A tall home battery would tip if someone pulled its top forward, so this bracket ties its back to one already anchored on the wall, and must hold 260 N away from the wall. From the middle of two M6 threads in the battery's rear, which are 200 mm apart and have upright seats 1.5 mm proud of it, the wall bracket offers a level seat 20.5 mm higher with two M6 nuts 120 mm apart, nominally 23 mm out from those seats but up to 3 mm nearer or farther. The battery is lowered into place from above with the bracket already on it, the nuts are reached only from above, and 50,000 are needed a year for damp rooms and sheltered outside walls.

A plain angle of galvanised DX51D, pierced, blanked, bent once and powder coated, does the job. Its level flange comes down onto the wall bracket's seat as the battery is lowered, and two screws then go in from above.

Both legs are 36 mm, with holes 23 mm from the heel. The flange has slots of 14 x 6.6 mm pointing at the wall. They let an M6 screw sit 4 mm to either side of the middle, more than the 3 mm asked. Should the clamped joint slip, the slot's end still stops the battery.

The sheet is 2.5 mm. The pull acts 21.8 mm above the lower screws: 260 x 21.8 = 5.7 N·m. Even if only 50 mm of width beside each screw works, W = 100 x 2.5² / 6 = 104 mm³ and the stress is 55 MPa, against a typical yield of 220 MPa.

Length is 240 mm, which leaves 20 mm beyond the outer holes. Free corners are rounded to 5 mm.

CAD program (build123d, mm):

```python
"""Tower angle. Comes down with the battery onto the wall bracket; its slots set the distance.

The origin is at the middle of the heel, 23 mm above the middle of the battery's two threads, in the plane of their seats.
Y points to the wall and Z upward.
"""

from build123d import *

CLEAR = {3: 3.4, 4: 4.5, 5: 5.5, 6: 6.6, 8: 9, 10: 11}  # clearance holes
ANGLE_L, ANGLE_LEG, ANGLE_T, ANGLE_R, ANGLE_HOLE = 240, 36, 2.5, 5, 23  # anti-tip angles
ANGLE_SCREW_X = 100
ANGLE_SLOT_X = 60
ANGLE_SLOT = 14
ORIGIN = [(0, 0)]


def pair(x, y=0):
    return [(-x, y), (x, y)]


def disc(d):
    with BuildSketch() as sketch:
        Circle(d / 2)
    return sketch.sketch


def slot(length, w, angle=0):
    with BuildSketch() as sketch:
        SlotOverall(length, w, rotation=angle)
    return sketch.sketch


def outline(points):
    """A polygon; a third number rounds that corner."""
    with BuildSketch() as sketch:
        Polygon(*[p[:2] for p in points], align=None)
        for x, y, r in (p for p in points if len(p) == 3):
            fillet(sketch.vertices().sort_by_distance((x, y, 0))[0], r)
    return sketch.sketch


def bent(points, t, r):
    """The section of a strip t thick, with its middle on the points and bends of inside radius r."""
    points = [Vector(p) for p in points]
    ways = [(b - a).normalized() for a, b in zip(points, points[1:])]
    right, left = [], []
    for p, a, b in zip(points, [ways[0], *ways], [*ways, ways[-1]]):
        mitre, turn = Vector(-a.Y - b.Y, a.X + b.X) * (t / 2 / (1 + a.dot(b))), a.cross(b).Z
        for side, q, inside in ((left, p + mitre, turn > 0), (right, p - mitre, turn < 0)):
            side.append((q.X, q.Y, r if inside else r + t) if abs(turn) > 1e-6 else (q.X, q.Y))
    return outline(right + left[::-1])


def pad(sketch, z0, z1, at=ORIGIN, draft=0, on=Plane.XY, mode=Mode.ADD):
    """Extrudes the sketch from z0 to z1 over a plane, at each place; with draft it narrows toward z1."""
    solid = extrude(sketch, abs(z1 - z0), dir=(0, 0, 1), taper=draft, mode=Mode.PRIVATE)
    if z1 < z0:
        solid = mirror(solid, Plane.XY, mode=Mode.PRIVATE)
    with Locations(*[on.location * Pos(x, y, z0) for x, y in at]):
        add(solid, mode=mode)


def pocket(sketch, z0, z1, at=ORIGIN, draft=0, on=Plane.XY):
    pad(sketch, z0, z1, at, draft, on, Mode.SUBTRACT)


leg_hole = disc(CLEAR[6])
flange_hole = slot(ANGLE_SLOT, CLEAR[6], 90)

t = ANGLE_T
with BuildPart() as angle:
    pad(bent([(t / 2, -ANGLE_LEG), (t / 2, -t / 2), (ANGLE_LEG, -t / 2)], t, t), -ANGLE_L / 2, ANGLE_L / 2, on=Plane.YZ)
    fillet(angle.edges().filter_by(Axis.Y).group_by(Axis.Z)[0] + angle.edges().filter_by(Axis.Z).group_by(Axis.Y)[-1], ANGLE_R)
    pocket(leg_hole, -t, 0, pair(ANGLE_SCREW_X, -ANGLE_HOLE), on=Plane.XZ)
    pocket(flange_hole, -t, 0, pair(ANGLE_SLOT_X, ANGLE_HOLE))

result = angle.part
```
